This part carries a cat toy's fur cover and tail round a driven 45 mm ball, and light from the ball must pass through it. Datum: ball centre, x to the tail, y along the axle.

- Driven pole: a 4.9 mm square hub end, y −19.4 to −22.5, takes a 1.7 × 6 screw (head 3.2 mm) from outside. The screw must stop short of −18.6. The ball's neck ends at −19.3.
- Idle pole: a bush, 8.06 mm across from y 24 to 27, then a 10.4 mm head to 28.5, whose last 0.6 mm is 9 mm across. It must stay put both ways.
- Tail: a plug with an 8 mm thread, pitch 2.5, core 6.4 mm; its head seats at x 41.
- The cover's bow passes the poles at radius 29.1.

A 50 N pull across the tail puts 60 N along x and 25 N along y on each bearing, at y ±17.8. 200,000 a year.

Light and shock call for clear polycarbonate, injection moulded. The part is an arch of 25 mm inner radius, 2.5 mm off the ball, which widens to a 19 mm paddle at each pole.

The arch bends most near the poles, 9 mm from the axle: 60 × 7 + 25 × 9 = 645 N mm. A spine raises the section to 3 mm. I estimate 57 MPa, close to yield, so this is to be tested. A gusset flanks the tail socket on each side.

The driven pole has a 5 mm square socket, with the screw's seat at y −25.1, so its tip ends at −19.1. The socket's face stands 0.2 mm off the ball's neck and takes pushes.

At the idle pole an 8 mm bore gives the bush a 0.06 mm press. The boss's rim is moulded 0.4 mm higher and heat-staked into the head's step.

The tail socket has only 0.8 turn of thread, so two straight cores form it without an unscrewing one.

CAD program (build123d, mm):

```python
"""Yoke. The rim of its idle boss is moulded higher, and heat-staked over the stub's head against a forked anvil under the neck."""

import math
from build123d import *

DRAFT = 1
DEEP_DRAFT = 0.6
LEAD_IN = 0.3
PLAY = 0.2
WALL = 1.2
ROOT_R = WALL / 4
SCREW_HOLE_D = 1.9
PIVOT_Z = 19.3
YOKE_W = 58
YOKE_IN_R, YOKE_EDGE_R, YOKE_FLANK_R, YOKE_SPINE_R, SPINE_HALF = 25, 26.5, 27.3, 28, 3
PADDLE_R, PADDLE_X, PADDLE_TAPER, CROWN_HALF = 9.5, -3, 14, 5.5
DOME_D, IDLE_BOSS_D, IDLE_NECK_D, IDLE_NECK_Y = 16, 13, 10.6, 22.6
SQUARE, SQUARE_CORNER, SQUARE_SOCKET, SQUARE_Y = 5, 0.6, 8.5, PIVOT_Z + PLAY
HUB_END = SQUARE_Y + 3
HUB_SCREW_Y = 25.1
SOCKET_END, SOCKET_BASE_D, SOCKET_END_D, SOCKET_COLLAR_X = 41, 12, 10.6, 30.5
GUSSET_X, GUSSET_SPAN, CROWN_SINK = 28.3, 27, 0.6
THREAD_D, THREAD_CORE_D, THREAD_PITCH, THREAD_CREST, THREAD_PLAY = 8, 6.4, 2.5, 0.6, 0.15
THREAD_START = -11.2
NUT_TURNS = 0.8
STUB_D, STUB_HEAD_D, STUB_HEAD_H, STUB_END = 8, 10.4, 1.5, 28.5
STAKE_D, STAKE_T, STAKE_STOCK = 9, 0.6, 0.4  # a step in the stub's head, and how much higher the yoke's boss is moulded to fill it
FROM_BASE = (Align.CENTER, Align.CENTER, Align.MIN)
TAIL_PLANE = Plane.YZ.offset(SOCKET_END)
NUT_START = THREAD_START + 1.5 * THREAD_PITCH - THREAD_PLAY / 2  # drawn up against the plug's flank


def leg(hypotenuse, other):
    return math.sqrt(hypotenuse**2 - other**2)


def lean(height, draft=DRAFT):
    return height * math.tan(math.radians(draft))


def pole_plane(y):
    """Square to the axle at y in the yoke's frame, looking away from the ball."""
    return Plane((0, y, 0), x_dir=(1, 0, 0), z_dir=(0, math.copysign(1, y), 0))


def helical(corners, start, turns):
    """The section (radius, height) swept along the tail thread's helix about Z, from height start."""
    with BuildPart() as ridge:
        with BuildLine():
            Helix(THREAD_PITCH, turns * THREAD_PITCH, THREAD_D / 2, center=(0, 0, start))
        with BuildSketch(Plane.XZ):
            Polygon(*[(r, start + z) for r, z in corners])
        sweep(is_frenet=True)
    return ridge.part


def thread_section(crest_r, root_r, crest):
    """A trapezoid with flanks of 30 degrees."""
    root = crest + 2 * lean(abs(crest_r - root_r), 30)
    return [(root_r, -root / 2), (crest_r, -crest / 2), (crest_r, crest / 2), (root_r, root / 2)]


def yoke_bores(staked):
    """The tail's bore; at the driven pole the hub's square socket, and the well of its screw; at the idle one the stub's seat."""
    with BuildPart() as tail:
        with BuildSketch():
            bore, waist = THREAD_D / 2 + THREAD_PLAY, SOCKET_END + NUT_START + THREAD_PITCH / 2
            mouth = bore + lean(waist - YOKE_IN_R, DEEP_DRAFT)
            Polygon((YOKE_IN_R - 1, 0), (YOKE_IN_R - 1, mouth + CROWN_SINK), (YOKE_IN_R, mouth + CROWN_SINK), (YOKE_IN_R + CROWN_SINK, mouth),
                    (waist - THREAD_PITCH, bore), (waist + THREAD_PITCH, bore), (SOCKET_END - LEAD_IN, bore + 0.05), (SOCKET_END, bore + LEAD_IN), (SOCKET_END, 0))
        revolve(axis=Axis.X)
    with BuildPart() as square:
        for y, deep, taper in ((HUB_END, HUB_END - SQUARE_Y, 0), (SQUARE_Y + LEAD_IN, LEAD_IN, -30)):
            with BuildSketch(pole_plane(-y).reverse()):
                RectangleRounded(SQUARE, SQUARE, SQUARE_CORNER)
            extrude(amount=deep, taper=taper)
    with BuildPart() as well:
        with BuildSketch(pole_plane(-HUB_SCREW_Y)):
            RectangleRounded(SQUARE, SQUARE, SQUARE_CORNER)
        extrude(amount=YOKE_W / 2 - HUB_SCREW_Y + 1, taper=-DEEP_DRAFT)
        with Locations(pole_plane(-HUB_END)):
            Cylinder(SCREW_HOLE_D / 2, HUB_SCREW_Y - HUB_END, align=FROM_BASE)
    with BuildPart() as seat:
        with BuildSketch():
            head = STUB_END - STUB_HEAD_H
            Polygon((0, IDLE_NECK_Y - 1), (STUB_D / 2, IDLE_NECK_Y - 1), (STUB_D / 2, head - LEAD_IN),
                    (STUB_D / 2 + LEAD_IN, head), (STUB_HEAD_D / 2 + 0.1, head), (STUB_HEAD_D / 2 + 0.1, YOKE_W / 2 + 1), (0, YOKE_W / 2 + 1))
            if staked:  # the lip over the stub's head
                with Locations((STAKE_D / 2, STUB_END - STAKE_T)):
                    RectangleRounded(STUB_HEAD_D, STUB_HEAD_D, ROOT_R, align=Align.MIN, mode=Mode.SUBTRACT)
        revolve(axis=Axis.Y)
    return tail.part, square.part, well.part, seat.part


staked = True

taper = math.radians(PADDLE_TAPER)
tangent = (PADDLE_X + PADDLE_R * math.sin(taper), PADDLE_R * math.cos(taper))
top = PADDLE_R + 0.5
with BuildPart() as yoke:
    # Arch: a lens-shaped section with a raised spine, trimmed to a paddle at each pole.
    with BuildSketch(Plane.YZ):
        with BuildLine():
            Polyline((YOKE_EDGE_R, top), (YOKE_IN_R + lean(top), top), (YOKE_IN_R, 0), (YOKE_IN_R + lean(top), -top), (YOKE_EDGE_R, -top))
            for side in (1, -1):
                SagittaArc((YOKE_EDGE_R, side * top), (YOKE_FLANK_R, side * SPINE_HALF), side * 0.2)
                Line((YOKE_FLANK_R, side * SPINE_HALF), (YOKE_SPINE_R - 0.2, side * (SPINE_HALF - 0.5)))
            ThreePointArc((YOKE_SPINE_R - 0.2, SPINE_HALF - 0.5), (YOKE_SPINE_R, 0), (YOKE_SPINE_R - 0.2, 0.5 - SPINE_HALF))
        make_face()
    revolve(axis=Axis.Z)
    with BuildSketch(Plane.XZ):
        with BuildLine():
            ThreePointArc(tangent, (PADDLE_X - PADDLE_R, 0), (tangent[0], -tangent[1]))
            Line((YOKE_W / 2, CROWN_HALF), (YOKE_W / 2, -CROWN_HALF))
            for side in (1, -1):
                TangentArc((tangent[0], side * tangent[1]), (YOKE_W / 2, side * CROWN_HALF), tangent=(math.cos(taper), -side * math.sin(taper)))
        make_face()
    extrude(amount=YOKE_W, both=True, mode=Mode.INTERSECT)
    # Tail socket, with a gusset to the spine on each side
    with BuildSketch():
        flank = [Vector(GUSSET_X, SOCKET_BASE_D / 2), *[Vector(r, 0).rotate(Axis.Z, GUSSET_SPAN) for r in (YOKE_SPINE_R - 0.3, YOKE_EDGE_R)]]
        Polygon(*flank, (YOKE_EDGE_R, 0), *[(p.X, -p.Y) for p in reversed(flank)])
    extrude(amount=SPINE_HALF - 0.7, both=True, taper=DRAFT)
    with BuildSketch():
        Polygon((YOKE_IN_R + 0.5, 0), (YOKE_IN_R + 0.5, SOCKET_BASE_D / 2), (SOCKET_COLLAR_X, SOCKET_BASE_D / 2), (SOCKET_COLLAR_X + 0.3, SOCKET_BASE_D / 2 - 0.3),
                (SOCKET_END, SOCKET_END_D / 2), (SOCKET_END, 0))
    revolve(axis=Axis.X)
    # Driven pole: a low dome outside, a square socket inside.
    with BuildSketch():
        with BuildLine():
            Polyline((0, -YOKE_W / 2), (0, -YOKE_IN_R - 0.5), (DOME_D / 2, -YOKE_IN_R - 0.5))
            TangentArc((0, -YOKE_W / 2), (DOME_D / 2, -YOKE_IN_R - 0.5), tangent=(1, 0))
        make_face()
    revolve(axis=Axis.Y)
    with BuildSketch():
        with Locations((0, -SQUARE_Y)):
            Rectangle(SQUARE_SOCKET, YOKE_EDGE_R - SQUARE_Y - 0.3, align=(Align.CENTER, Align.MAX))
    extrude(amount=SQUARE_SOCKET / 2, both=True, taper=DEEP_DRAFT)
    # Idle pole: a round boss outside, a neck inside.
    with BuildSketch():
        with BuildLine():
            crown = YOKE_W / 2 + (0 if staked else STAKE_STOCK)
            rim = (IDLE_BOSS_D / 2, leg(crown, IDLE_BOSS_D / 2))
            Polyline((0, crown), (0, IDLE_NECK_Y), (IDLE_NECK_D / 2, IDLE_NECK_Y + 0.2), (IDLE_NECK_D / 2, YOKE_IN_R + 0.5), (rim[0], YOKE_IN_R + 0.5), rim)
            TangentArc((0, crown), rim, tangent=(1, 0))
        make_face()
    revolve(axis=Axis.Y)
    add(list(yoke_bores(staked)), mode=Mode.SUBTRACT)
    # Less than one turn of thread (35 mm2 in shear), since the mould has two straight cores and no unscrewing one
    crest = THREAD_PITCH - THREAD_CREST - 2 * lean((THREAD_D - THREAD_CORE_D) / 2 - THREAD_PLAY, 30) - THREAD_PLAY
    add(TAIL_PLANE * helical(thread_section(THREAD_CORE_D / 2 + THREAD_PLAY, THREAD_D / 2 + 2 * THREAD_PLAY, crest), NUT_START, NUT_TURNS))

result = yoke.part
```
